Water and mud must not get past the hub covers of our track rollers. The part wanted here seals the joint between a hub and its flat steel cover.

The hub's end face is turned, 82 mm across, with a 52 mm bearing bore in the middle, which a 1 mm chamfer opens to 54 mm at the face. Three M5 screws on a 66 mm circle hold the cover, tightened to only 3 N m. Inside the bore a fixed bolt ends 1 mm below the hub's face, and the cover turns over it. Grease touches the joint from inside, and rain, slurry and wash water from outside, at -20 to 60 °C. The cover comes off when bearings are changed.

Quantity: 1,200 a year.

The joint is flat and the screws are light, so a soft flat ring suits it better than a paste, which would have to be cleaned off at each bearing change. NBR stands the grease and the cold.

The ring follows the hub's face and bore: 82 mm outside, 52 inside, with three 5.5 mm holes on the 66 mm circle. That leaves 4.25 mm of rubber between each hole and the bore, and 5.25 mm to the outside. The innermost 1 mm lies over the bore's chamfer and isn't clamped, so 3.25 mm seals on that side. Each screw hole is still sealed all round.

The sheet is 1 mm thick. I expect it to settle to 0.8 mm under the screws, which keeps the cover 1.8 mm from the bolt. A steel-rule die cuts outline, bore and holes in one stroke, and it is cheap enough for 1,200 pieces a year.

The model, in CadQuery:

```python
"""Cap gasket."""

import cadquery as cq

B6205 = (52, 15, 33.6, 44)
RIBS = 3
ROAD_HUB_D = 82
GASKET_T = 1
CAP_PCD = 66
CAP_HOLE = 5.5

thickness = GASKET_T
bore = B6205[0]

result = (
    cq.Workplane("XY")
    .circle(ROAD_HUB_D / 2)
    .circle(bore / 2)
    .polarArray(CAP_PCD / 2, 0, 360, RIBS)
    .circle(CAP_HOLE / 2)
    .extrude(thickness)
)
```
